A drone's slide-in battery pack needs a housing for its cells, to UL 94 V-0; 100,000 a year. Datum: the pack's axis at its rear joint face; x forward, y left, z up, in mm.

- Contents: four cells, each 97.4 x 40.6 x 7.8, stacked flat from x 1.0, centred 1.3 below the axis. Leave about 2.5 for swelling. Foam pads, 6 wide and 1 thick, stand at y ±17 on the cells' front end and need backing.
- Rear cap: a 1.2 wall, 55.8 x 38.4 outside, closed for good.
- Aircraft tunnel: 53.5 x 39 at x 1.3; each wall closes in by 0.6 degrees toward the front. Further in, corner rails leave 0.3 round a body that is 46 wide at x 1.3 and tapers alike.
- Connector: a 22 x 8 body passes the front wall on the axis, up to x 107.7; screws at (y, z) = (9, 7.5) and (-9, -7.5). The aircraft's contacts start at x 103.3.
- A fixed peg, 2.8 thick, ends at x 101.3, z -11.5. It must stop an inverted pack before the contacts touch.
- Latch fingers, 6 high at z 5, pass the rear joint at y ±23.4 to ±26.6.

One deep box, open at the rear, is moulded in flame-rated PC-ABS on a single long core. The walls are 1.2 mm thick and taper by 0.6 degrees so that the core lets go. At the tight front end of the cells 2.7 mm remain above the stack for swelling.

The body is 46 x 38.4 mm outside at its rear and 43.8 x 36.2 mm at the front, and so follows the tunnel's taper. At the rear a flange widens it to the cap's outline. A ridge 0.4 mm high with a 60 degree point runs round the flange, except at the latches; ultrasound melts it into the cap's rim, which closes the pack without screws. Notches in the flange let the latch fingers through.

The front wall has the connector's window and two screw holes. Four ribs behind it back the foam pads, so the cells cannot slide forward.

A well below the connector takes the aircraft's peg. On an inverted pack the peg meets plain wall 5 mm before home, which leaves the contacts 0.6 mm apart.

The part in build123d (millimetres):

```python
"""Battery case, drawn in its place in the aircraft: the brief's datum lies at x -77.3, y 0, z 64."""

import math
from build123d import *

SIDES = (1, -1)
WALL, SHELL_WALL = 1.2, 1.3
CORNER_R = WALL / 2
RIB_R = 0.4
DRAFT = 1.0
LONG_DRAFT = 0.6  # on the long core
LONG_TAPER = math.tan(math.radians(LONG_DRAFT))
SMALL_CLEAR = 1.9
TAIL_X = -99
BOW_X = 47
TAIL_PLAN = [(TAIL_X, 15.5, 7), (-79, 28, 10)]
HULL_PLAN = [*TAIL_PLAN, (BOW_X, 26.7, 8)]
BATTERY_Z = 64
MOUTH_X = -76
TUNNEL_W = 53.5
CASE_W, CASE_H, CASE_R, CASE_END, CASE_WALL = 46, 38.4, 3, 29, 1.2
WELD_X = MOUTH_X - SHELL_WALL  # the back of the case's flange, which shuts the cap
RIDGE_H, RIDGE_TIP, RIDGE_ANGLE = 0.4, 0.05, 60  # the weld's energy director
CELL = (97.4, 40.6, 7.8)
CELL_Z = 62.7
CELL_PAD, CELL_PAD_Y = (6, 28, 1), 17
CELL_START = WELD_X + CELL_PAD[2]
CELL_END = CELL_START + CELL[0]
LATCH_Z = 69
LATCH_H = 10
LATCH_TRAVEL = 1.5
LATCH_SEAT_Y = 17.4
LATCH_EAR = (22, 1.2)  # y of its stop face, height
FINGER_H = 6
PLUG_W = 22
PLUG_H = 8
SOCKET_SCREWS = [(9, 7.5), (-9, -7.5)]  # y, z
PEG_X, PEG_Z, PEG_D = 24, 52.5, 2.8  # a pack that is upside down meets this peg before its contacts touch
FORE = (1, 0, 0)
AFT = (-1, 0, 0)
ALONG_X = Plane.YZ


def tan(degrees):
    return math.tan(math.radians(degrees))


def oblong(x0, x1, y0, y1, r=0):
    return [(x0, y0, r), (x1, y0, r), (x1, y1, r), (x0, y1, r)]


def centred(w, h, r=0, x=0, y=0):
    return oblong(x - w / 2, x + w / 2, y - h / 2, y + h / 2, r)


def ring(corners, z=0, grow=0, slope=0):
    """A closed outline through rounded corners, grown outward, at the height z + slope * x."""
    points = [Vector(c[0], c[1]) for c in corners]
    hand = math.copysign(1, sum(a.cross(b).Z for a, b in zip(points, points[1:] + points[:1])))
    bends = []
    for k, p in enumerate(points):
        a, b = (p - points[k - 1]).normalized(), (points[(k + 1) % len(points)] - p).normalized()
        turn = math.atan2(a.cross(b).Z, a.dot(b))
        p = p + Vector(a.Y + b.Y, -a.X - b.X) * (hand * grow / (1 + a.dot(b)))
        bend = [p]
        if len(corners[k]) > 2 and corners[k][2]:
            r = max(corners[k][2] + grow * hand * math.copysign(1, turn), 0.25)
            reach = r * math.tan(abs(turn) / 2)
            bend = [p - a * reach, p + (b - a).normalized() * (r / math.cos(turn / 2) - r), p + b * reach]
        bends.append([Vector(q.X, q.Y, z + slope * q.X) for q in bend])
    edges = []
    for bend, following in zip(bends, bends[1:] + bends[:1]):
        if len(bend) == 3:
            edges.append(Edge.make_three_point_arc(*bend))
        if (following[0] - bend[-1]).length > 1e-6:
            edges.append(Edge.make_line(bend[-1], following[0]))
    return Wire(edges)


def lofted(*rings, at=Plane.XY):
    return Solid.make_loft([at * r for r in rings], ruled=True)


def stack(corners, *levels, at=Plane.XY):
    """One outline lofted through levels (z, grow) or (z, grow, slope)."""
    return lofted(*(ring(corners, *level) for level in levels), at=at)


def drafted(corners, z0, z1, angle=DRAFT, at=Plane.XY):
    """A prism that has its size at z0 and narrows toward z1; a negative angle widens it."""
    return stack(corners, (z0, 0), (z1, -abs(z1 - z0) * tan(angle)), at=at)


def post(x, y, z0, z1, d, angle=0, at=Plane.XY):
    """A round boss or hole of diameter d at z0 that narrows toward z1."""
    h, foot = abs(z1 - z0), Plane((x, y, z0), (0.6, 0.8, 0), (0, 0, z1 - z0))
    return at * (Solid.make_cone(d / 2, d / 2 - h * tan(angle), h, foot) if angle else Solid.make_cylinder(d / 2, h, foot))


def both(*solids):
    return [s for solid in solids for s in (solid, solid.mirror(Plane.XZ))]


def common(a, b):
    return max((a & b).solids(), key=lambda s: s.volume)


def less(a, *others):
    return max(a.cut(*others).solids(), key=lambda s: s.volume)


def facing(solid, toward, within=15):
    """The faces that look one way, largest first."""
    return solid.faces().filter_by(lambda f: f.normal_at().get_angle(Vector(toward)) < within).sort_by(SortBy.AREA, reverse=True)


def rounded(solid, toward, r=CORNER_R):
    """The solid with a radius round the largest face that looks one way."""
    return solid.fillet(r, facing(solid, toward)[0].edges())


def ribbed(room, *ribs, mouth):
    """A hollow less the ribs or bosses that stand in it, with a radius at their roots. mouth: the side on which it is open."""
    rest, opening = less(room, *ribs), facing(room, mouth)[0]
    return rest.fillet(RIB_R, [e for e in new_edges(room, *ribs, combined=rest) if opening.distance_to(e @ 0.5) > 0.01])


def join(*solids):
    add(list(solids))


def cut(*solids):
    add(list(solids), mode=Mode.SUBTRACT)


def hull_y(x):
    (x0, y0, _), (x1, y1, _) = HULL_PLAN[1:]
    return y0 + (y1 - y0) * (x - x0) / (x1 - x0)


def case_body(inset=0, start=MOUTH_X):
    return stack(centred(CASE_W, CASE_H, CASE_R, 0, BATTERY_Z), *((x, -inset - (x - MOUTH_X) * LONG_TAPER) for x in (start, CASE_END - inset)), at=ALONG_X)


def weld_ridge():
    """The energy director, drawn as moulded: it runs under the middle of the cap's rim, except at the latches, and melts into it."""
    seam = centred(2 * hull_y(MOUTH_X) - 0.1 - WALL, CASE_H - WALL, 0, 0, BATTERY_Z)
    foot = RIDGE_TIP / 2 + RIDGE_H * tan(RIDGE_ANGLE / 2)
    outer, inner = (stack(seam, (WELD_X, out * foot), (WELD_X - RIDGE_H, out * RIDGE_TIP / 2), at=ALONG_X) for out in SIDES)
    return outer.cut(inner, *both(drafted(latch_outline(0.6), MOUTH_X, TAIL_X, 0, ALONG_X))).solids()


def latch_outline(play=0, travel=0):
    """The left latch seen from the tail, with the two ears that stop it."""
    low, high, (stop, ear) = LATCH_Z - LATCH_H / 2 - play, LATCH_Z + LATCH_H / 2 + play, LATCH_EAR
    inner = LATCH_SEAT_Y + LATCH_TRAVEL - travel
    return [(inner, low - ear), (stop, low - ear), (stop, low), (31, low), (31, high), (stop, high), (stop, high + ear), (inner, high + ear)]


finger_y = TUNNEL_W / 2 - 1.9 - LATCH_TRAVEL
# The cells' pads stand against four ribs
ribs = both(*(drafted(oblong(y - CASE_WALL / 2, y + CASE_WALL / 2, BATTERY_Z - CASE_H / 2 + 1.7, CELL_Z + CELL_PAD[1] / 2), CELL_END + CELL_PAD[2], CASE_END - 0.5, -LONG_DRAFT, ALONG_X) for y in (CELL_PAD_Y - 1.8, CELL_PAD_Y + 1.8)))
with BuildPart() as case:
    join(rounded(case_body(), FORE, CORNER_R + CASE_WALL), drafted(centred(2 * hull_y(MOUTH_X) - 0.1, CASE_H, 0, 0, BATTERY_Z), WELD_X, MOUTH_X, -LONG_DRAFT, ALONG_X))
    # A radius at the root of each wing of the flange
    y, reach = CASE_W / 2 - 0.02, CASE_H / 2 - CASE_R - 0.2
    root = [(MOUTH_X - 0.5, y - 0.5), (MOUTH_X + 1, y - 0.5), (MOUTH_X + 1, y), (MOUTH_X, y, CORNER_R), (MOUTH_X, y + CORNER_R), (MOUTH_X - 0.5, y + CORNER_R)]
    join(*both(drafted(root, BATTERY_Z - reach, BATTERY_Z + reach, 0)))
    room = case_body(CASE_WALL, WELD_X)
    cut(common(ribbed(room, *ribs, mouth=AFT), rounded(room, FORE)))
    cut(*both(drafted(oblong(finger_y, 30, LATCH_Z - FINGER_H / 2 - 0.2, LATCH_Z + FINGER_H / 2 + 0.2), WELD_X, MOUTH_X + 1, -DRAFT, ALONG_X)))
    join(*weld_ridge())
    # The socket's window and screws
    cut(drafted(centred(PLUG_W + 0.2, PLUG_H + 0.2, 0.5, 0, BATTERY_Z), CASE_END + 0.5, CASE_END - 2, -DRAFT, ALONG_X), *(post(y, BATTERY_Z + z, CASE_END - 2, CASE_END + 1, SMALL_CLEAR, at=ALONG_X) for y, z in SOCKET_SCREWS))
    # Well for the frame's peg
    join(post(0, PEG_Z, PEG_X - 0.6 - CASE_WALL, CASE_END - 0.5, PEG_D + 3.8, -3, ALONG_X))
    cut(post(0, PEG_Z, PEG_X - 0.6, CASE_END + 1, PEG_D + 1.8, -3, ALONG_X))

result = case.part
```
